Thirty times a year we need the back wall of a bench tester's cradle. It joins the cradle's two sides and keeps them square when an operator turns the drum above with about 50 N.

Measured from the middle of the wall's foot:

- M8 screws come up from the base plate at 103 and 202 mm to either side, and reach 25 mm into the wall. The base is 457 mm long.
- Two cross-members butt on the inner face. Their M8 end threads are 175 mm to either side and 55 mm up.
- Flanged M6 inserts for 8 mm holes, 176 mm to either side and 103 mm up, take brackets on the outside.
- The drum sweeps a radius of 197 mm about a level axis, 294 mm up and 184.5 mm in front of the row of foot screws.
- Saline may run down it.

One unbroken plate across the back, 457 mm long, keeps the two cross-members in line without extra braces. HDPE resists the saline, and 25 mm plate leaves 8.5 mm beside each M8 thread in the foot. The outline and face holes are routed; the four foot threads, 27 mm deep, follow.

The wall is 188 mm high at its ends, where its inner top edge is 202 mm from the drum's axis against a sweep of 197. In the middle the top edge dips in a 197 mm radius, and 120 mm of height remains at the lowest point, so the plate is still a deep beam between the sides.

Two counterbores, 14 mm wide and 9 mm deep, sink the cross-members' screw heads. The two 8 mm insert holes run through, so the inserts' flanges can sit inside and resist the brackets' pull. Two 9 mm dimples mark the outer face.

The part in CadQuery (millimetres):

```python
"""Rear plate. Lies on its inner face at z = 0, with the middle of its foot at the origin and its height along y.
The heights among the constants, except WALL_H, are from the base plate's underside, 19 mm below the foot."""

import cadquery as cq

PITCH = {3: 0.5, 4: 0.7, 5: 0.8, 6: 1, 8: 1.25}
CLEARANCE = {3: 3.4, 4: 4.5, 5: 5.5, 6: 6.6, 8: 9}
COUNTERBORE = {6: 11, 8: 14}
TAP_DRILL = {3: 2.5, 4: 3.3, 6: 5, 8: 6.8}
CRADLE_W = 457
CRADLE_H = 207
BASE_T, WALL_T = 19, 25
WALL_H = CRADLE_H - BASE_T
WALL_CORNER, WALL_EDGE = 8, 3
SCOOP_R, SCOOP_H = 197, 336  # the hollow in the walls' top edges, and the height of its centre
BASE_SCREW_X = (103, 202)
SUPPORT_X, SUPPORT_SCREW_H = 175, 74
INSERT_X, INSERT_H, INSERT_HOLE = 176, 122, 8
DIMPLE_X, DIMPLE_H, DIMPLE_D, DIMPLE_DEPTH = 163, 138, 9, 5
CRADLE_SINK = 9
CRADLE_THREAD = 27


def drill_depth(size, depth):
    return depth + 3 * PITCH[size]


hands = [-1, 1]

scoop = cq.Workplane("XY").center(0, SCOOP_H - BASE_T).circle(SCOOP_R).extrude(WALL_T)

wall = (
    cq.Workplane("XY")
    .box(CRADLE_W, WALL_H, WALL_T, centered=(True, False, False))
    .edges("|Z and >Y")
    .fillet(WALL_CORNER)
    .cut(scoop)
)
wall = (
    wall.edges("|Z")
    .filter(lambda e: e.Center().y > 1 and abs(e.Center().x) < SUPPORT_X)
    .fillet(WALL_CORNER / 2)
)
wall = wall.faces("|Z").edges("not <Y").fillet(WALL_EDGE)

wall = (
    wall.faces(">Z")
    .workplane(origin=(0, 0, 0))
    .pushPoints([(hand * SUPPORT_X, SUPPORT_SCREW_H - BASE_T) for hand in hands])
    .cboreHole(CLEARANCE[8], COUNTERBORE[8], CRADLE_SINK)
    .pushPoints([(hand * INSERT_X, INSERT_H - BASE_T) for hand in hands])
    .hole(INSERT_HOLE)
    .pushPoints([(hand * DIMPLE_X, DIMPLE_H - BASE_T) for hand in hands])
    .hole(DIMPLE_D, DIMPLE_DEPTH)
)

base_screws = [(hand * x, 0) for hand in hands for x in BASE_SCREW_X]
wall = (
    wall.faces("<Y")
    .workplane(origin=(0, 0, WALL_T / 2))
    .pushPoints(base_screws)
    .hole(8, CRADLE_THREAD)
    .pushPoints(base_screws)
    .hole(TAP_DRILL[8], drill_depth(8, CRADLE_THREAD))
)

result = wall
```
